Two M12 panel sockets on our robot sit on steel walls that lie behind the front panel, where fingers can't reach a plug. We need a carrier that brings a socket out to the front.

Measure from the wall's outer face. The walls are 2 and 4 mm thick, with a 16.2 mm hole. The panel and the brackets on it have a 36 mm round opening on the same axis, and their outermost face lies up to 20 mm from the wall. The socket screws in from the front with an M16 x 1.5 thread, 15 mm long. Its 20 mm flange squeezes a sealing ring of 16 x 20 mm. An 11 mm moulded lead runs back through the carrier and the wall.

The joint must keep out rain and mud. The only load is a hand plugging and tightening a coupling ring. Two per robot make 100 a year.

This is a threaded tube that becomes part of the wall. I turn it from S235 bar, because it is welded to steel sheet and has to be tight all round.

It is 24 mm long, so its end stands at least 4 mm proud of the plates around it and the plug's ring stays free for fingers. The M16 x 1.5 thread goes right through. The socket uses 14 mm of it, and the 11 mm lead passes the rest.

The outside is 26 mm. That leaves a 4.7 mm wide face around the thread, more than the 20 mm sealing ring covers, and 5 mm of air to the edge of the 36 mm opening, so the panel can be fitted without touching. Both ends are faced: one seats flat on the wall, the other seals. Only the thread is masked when the weldment is coated. The seal face gets its coat too, because bare steel outside the 20 mm ring would rust, and the rust would creep under the seal. The outer edges have a 0.3 mm chamfer.

CAD program (build123d, mm):

```python
"""Socket boss."""

from build123d import *

SOCKET_BOSS = (16, 26, 24)


def outline(*corners):
    """A face through the corners (u, v); a third number rounds that corner."""
    face = Face(Wire.make_polygon([(c[0], c[1], 0) for c in corners]))
    for u, v, r in (c for c in corners if len(c) == 3):
        face = face.fillet_2d(r, [face.vertices().sort_by_distance((u, v, 0))[0]])
    return face if face.normal_at().Z > 0 else -face


def turned(*profile, mode=Mode.ADD):
    """A body of revolution about z, from its corners (radius, z)."""
    revolve(Plane.XZ * outline(*profile), Axis.Z, mode=mode)


def sleeve_profile(bore, outside, length, edge=0.3):
    return [(outside / 2 - edge, 0), (outside / 2, edge), (outside / 2, length - edge), (outside / 2 - edge, length), (bore / 2, length), (bore / 2, 0)]


sizes = SOCKET_BOSS

with BuildPart() as ring:
    turned(*sleeve_profile(*sizes))

result = ring.part
```
